Two of these go in every desk globe, loose on its 8 mm steel axle; that makes 20,000 a year.

Lower place, heights from the arm's top face:
- The arm's face is a ring, 8 to 13 mm in diameter, at 0.
- The ball's polystyrene pole rests at 5 mm on a flat ring, 10.2 to 13 mm in diameter, and turns there. Beyond that the ball curves away at 101.5 mm radius.
- Load: 93 N along the axle when a hand leans on the ball, otherwise 2.5 N

Upper place:
- It lies on a thin dial with a flat middle about 20 mm across, under a 15 mm metal collar, with 1 mm to spare.

The ball must turn easily without oil, and the rubbing face must be smooth. It is seen edge-on.

Dry rubbing against polystyrene, and 20,000 pieces a year, suggest moulded polypropylene: it is slippery, cheap and needs no finishing. A solid disc 5 mm thick would sink as it cooled and spoil the rubbing face. So I core it from one side, which leaves a 1.5 mm face, rim and hub joined by six 0.9 mm ribs. The mould parts at the open side, with 1° of draft.

In the lower place the closed face goes toward the ball. The load passes down the hub, which stands directly on the arm's ring: 93 N on 47 mm² is 2 MPa. The bore is 8.4 mm at its narrow end, so the piece stays loose on the axle. At 22 mm across it still clears the ball, which has curved 0.6 mm away at that radius. The gate is on the rim, off the rubbing face.

The model, in FreeCAD:

```python
"""Spacer."""

import math

import FreeCAD as App
import Part
from FreeCAD import Vector

DRAFT = 1
LOOSE_HOLE = 8.4
SPACER_D, SPACER_H, SPACER_EDGE = 22, 5, 0.5
SPACER_WALL, SPACER_RIB, SPACER_RIBS, POCKET_CORNER = 1.5, 0.9, 6, 0.4

slope = math.tan(math.radians(DRAFT))

spacer = Part.makeCone(SPACER_D / 2, SPACER_D / 2 - SPACER_H * slope, SPACER_H)
top_edges = [e for e in spacer.Edges if e.CenterOfMass.z > SPACER_H - SPACER_EDGE]
spacer = spacer.makeFillet(SPACER_EDGE, top_edges)

# pockets between hub, ribs and rim
pocket_r = SPACER_D / 2 - SPACER_WALL
pocket_h = SPACER_H - SPACER_WALL
hub_r = LOOSE_HOLE / 2 + SPACER_WALL
inset = pocket_h * slope
rim = Part.makeCone(pocket_r, pocket_r - inset, pocket_h)
hub = Part.makeCone(hub_r, hub_r + inset, pocket_h)

# each bar runs right across and makes two opposite ribs
x, y = -SPACER_D / 2, SPACER_RIB / 2
profile = Part.makePolygon([
    Vector(x, -y, 0),
    Vector(x, y, 0),
    Vector(x, y + inset, pocket_h),
    Vector(x, -y - inset, pocket_h),
    Vector(x, -y, 0),
])
bar = Part.Face(profile).extrude(Vector(SPACER_D, 0, 0))
pockets = rim.cut(hub)
for i in range(SPACER_RIBS // 2):
    pockets = pockets.cut(
        bar.rotated(Vector(0, 0, 0), Vector(0, 0, 1), i * 360 / SPACER_RIBS)
    )
spacer = spacer.cut(pockets)

# upright corners and ceiling edges of the pockets
box = App.BoundBox(
    -pocket_r, -pocket_r, SPACER_WALL,
    pocket_r, pocket_r, SPACER_H - 2 * SPACER_EDGE,
)
pocket_edges = [e for e in spacer.Edges if box.isInside(e.CenterOfMass)]
spacer = spacer.makeFillet(POCKET_CORNER, pocket_edges)

# the hole widens upwards; its tool runs out past the top face
hole_h = SPACER_H + 1
hole = Part.makeCone(LOOSE_HOLE / 2, LOOSE_HOLE / 2 + hole_h * slope, hole_h)

result = spacer.cut(hole)
Part.show(result)
```
